- Keeps a toothed belt from running off the side of its pulley.
- Datum: the end face of the pulley's teeth, on the axis.
- Pulley: 37 mm over the teeth, with a 31 mm seat beyond the end face. The seat's edge can be rolled over whatever sits on it.
- Belt: 25 wide, running in a 28 mm space between two of these pieces. Its back reaches 20 mm from the axis.
- Room: with the belt's tensioner fully out, the nearest fixed face lies 21.5 mm from the axis, and a side wall stands 3.5 mm out from the datum. The drive pulley goes into its housing through a 43 mm bore, with these pieces already on.
- Up to 1,000 rpm, with the belt's edge rubbing now and then. Indoors, dry.
- 2,000 a year.

With 2,000 a year and a plain round shape, a small press tool pays. A disc of 1 mm DC01 is laser cut, then flared and pierced in one stroke, so that bore and flare share a centre. Tumbling rounds the rim, which the belt may touch, and zinc plating follows.

The disc is 42 mm across. Its rim stands 1 mm above the belt's back, so the belt cannot climb over, and 0.5 mm clear of the nearest fixed face. It passes the 43 mm bore with the same 0.5 mm all round.

Inside the 37 mm tooth circle it is flat and lies against the tooth ends. From there it flares outward by 12°, so a belt that drifts meets a slope and not a sharp edge. The flare adds 0.55 mm, which makes 1.55 mm in all of the 3.5 available.

The bore is 31.1 mm and drops over the seat before the edge is rolled.

The model, in FreeCAD:

```python
"""Pulley flange."""

import math
import FreeCAD as App
import Part
from FreeCAD import Vector

PULLEY_D = 37
FLANGE_D, FLANGE_T, FLANGE_SEAT_D, FLANGE_PLAY, FLANGE_FLARE, FLANGE_BEND = 42, 1, 31, 0.1, 12, 3


def turned(edges):
    """A solid of revolution about z, through edges in the xz plane."""
    profile = Part.Face(Part.Wire(edges))
    return profile.revolve(Vector(0, 0, 0), Vector(0, 0, 1), 360)


def flange_face(side, inner, outer):
    """The belt's side (0) or the far side (1) of a flange, between two radii; it flares from the tips of the teeth outward."""
    flare, z = math.radians(FLANGE_FLARE), side * FLANGE_T
    knee = PULLEY_D / 2 - z * math.tan(flare / 2)
    radius = FLANGE_BEND + FLANGE_T - z
    bend_x, bend_z = knee - radius * math.tan(flare / 2), z + radius  # centre of the bend

    def on_bend(angle):
        return Vector(bend_x + radius * math.sin(angle), 0, bend_z - radius * math.cos(angle))

    start, middle, end = on_bend(0), on_bend(flare / 2), on_bend(flare)
    rim = Vector(outer, 0, z + (outer - knee) * math.tan(flare))
    return [
        Part.makeLine(Vector(inner, 0, z), start),
        Part.Arc(start, middle, end).toShape(),
        Part.makeLine(end, rim),
    ]


inner, outer = (FLANGE_SEAT_D + FLANGE_PLAY) / 2, FLANGE_D / 2
belt_side, far_side = flange_face(0, inner, outer), flange_face(1, inner, outer)
rim = Part.makeLine(belt_side[-1].Vertexes[-1].Point, far_side[-1].Vertexes[-1].Point)
bore = Part.makeLine(Vector(inner, 0, FLANGE_T), Vector(inner, 0, 0))
flange = turned(belt_side + [rim] + far_side[::-1] + [bore])

result = flange
Part.show(result)
```
